- Leads air from a robot vacuum's dust bin to the eye of its fan, at 5.5 l/s and up to 1.8 kPa of suction.
- Datum: the fan's upright axis, at the flat top of the fan's cover; heights upward from there.
- Cover: a flat plate with a 27.4 mm opening on the axis, and a rib 1 mm high that locates the duct from inside, with 0.15 mm of play. The joint must be airtight and is never opened.
- Bin: its rear wall stands 39.9 mm ahead of the axis at height 0 and leans 2° toward the fan as it rises. Its outlet is 58 mm wide, from height 3.9 to 14.9.
- A foam seal, 3 mm wide round the outlet, fills a gap of 2.25 mm between bin and duct. The bin lifts straight up past it.
- Room: 72 mm wide, and 21.9 mm high under the deck. From 5 to 12 mm behind the axis the lid's catch and its collar, 15 mm wide, hang down to height 9.4.
- 100,000 a year.

The air enters through a wide, low slot and must turn down into a round eye. The duct is a hood, open below, that is welded to the fan's cover. ABS matches the cover for the weld.

The front face is 70 mm wide and 18.9 mm high, just enough to back the seal all round the 58 × 11 mm port. It leans by the bin's 2°, so the foam is squeezed evenly and comes free as the bin rises. That lean also serves as draft for all the walls.

Behind the port the plan narrows to a 17.5 mm radius round the eye. From 12 mm behind the front face the roof slopes down at 18°, which turns the air toward the eye and leaves no dead pocket. The top stays 3 mm under the deck, and the slope passes 1.2 mm clear of the lid's catch. Walls are 1.8 mm and the sloping roof 1.7 mm; suction on the roof comes to only a few newtons. The inner corner of each slanting side wall lies 7.6 mm behind the front face, which keeps these walls at 1.8 mm throughout. At 9.8 mm, a wall's thickness behind the outer corner, it would thin them to 0.8 mm at their front ends, too little for a surely airtight weld. The cover's rib must follow: its designer is asked to move the rib's corners there forward by the same 2.2 mm, as they would otherwise foul the walls by up to 0.9 mm. One slide in the mould forms the port.

The model, in FreeCAD:

```python
"""Fan duct, about the fan's axis. z = 0 lies 16.1 mm below the brief's datum, and -x points to the bin.
BIN_X, BIN_RIM, OUTLET, FAN_X, FAN_Z and DUCT_TOP are places in the robot, with heights from the ground."""

import math
import FreeCAD as App
import Part
from FreeCAD import Vector

INNER_WALL = 1.8
BIN_X = (-25, 84)
BIN_TAPER = 2
BIN_RIM = 67.4
OUTLET = (51.5, 62.5, 29)  # from, to, half width
GASKET_SET = 2.25
FAN_X = 123.2
FAN_Z = 31.5
EYE_D = 24
SCROLL_HIGH = 14.1
SCROLL_PLATE = 2
DUCT_TOP = 66.5


def polar(r, angle):
    return r * math.cos(math.radians(angle)), r * math.sin(math.radians(angle))


def bin_inset(z):
    return (BIN_RIM - z) * math.tan(math.radians(BIN_TAPER))


DUCT_Z = SCROLL_HIGH + SCROLL_PLATE
DUCT_FRONT = BIN_X[1] - bin_inset(FAN_Z + DUCT_Z) + GASKET_SET - FAN_X
DUCT_HALF = OUTLET[2] + 6


def face(points):
    return Part.Face(Part.makePolygon(points + points[:1]))


def port(size, x0, x1):
    low, high, half = size
    box = Part.makeBox(x1 - x0, 2 * half, high - low, Vector(x0, -half, low - FAN_Z))
    return box.makeFillet(2, [e for e in box.Edges if e.BoundBox.XLength > (x1 - x0) / 2])


def duct_outline(by, z, inset):
    """The duct's straight walls at height z, drawn in by the draft and closed through the fan's axis."""
    r, half, x = EYE_D / 2 + 5.5 + by, DUCT_HALF + by, DUCT_FRONT - by
    knee = DUCT_FRONT + 8 + 0.24 * by  # keeps the slanting walls as thick as the others
    end_x, end_y = polar(r, 62)
    slant = (end_x - knee) / (half - end_y)

    half, x = half - inset, x + inset
    end_x, end_y = polar(r - inset, 62)
    knee = end_x - slant * (half - end_y)
    corners = [(x, -half), (knee, -half), (end_x, -end_y), (0, 0), (end_x, end_y), (knee, half), (x, half)]
    return [Vector(px, py, z) for px, py in corners]


def duct_hood(wall):
    top = DUCT_TOP - FAN_Z - wall
    height = top - DUCT_Z
    inset = height * math.tan(math.radians(BIN_TAPER))

    # straight walls
    lower = duct_outline(-wall, DUCT_Z, 0)
    upper = duct_outline(-wall, top, inset)
    faces = [face(lower), face(upper)]
    for i in range(len(lower)):
        j = (i + 1) % len(lower)
        faces.append(face([lower[i], lower[j], upper[j], upper[i]]))
    body = Part.Solid(Part.Shell(faces))

    # round end about the fan's eye
    r = EYE_D / 2 + 5.5 - wall
    end = Part.makeCone(r, r - inset, height, Vector(0, 0, DUCT_Z), Vector(0, 0, 1), 124)
    end.rotate(Vector(0, 0, 0), Vector(0, 0, 1), -62)
    hood = body.fuse(end).removeSplitter()

    # sloping roof
    corners = [(DUCT_FRONT + 12, top), (20, top - 15), (20, top + 1), (DUCT_FRONT + 12, top + 1)]
    roof = face([Vector(x, -DUCT_HALF, z) for x, z in corners]).extrude(Vector(0, 2 * DUCT_HALF, 0))
    return hood.cut(roof)


part = duct_hood(0).cut(duct_hood(INNER_WALL))
part = part.cut(port(OUTLET, DUCT_FRONT - 1, DUCT_FRONT + INNER_WALL + 1))

result = part.removeSplitter()
Part.show(result)
```
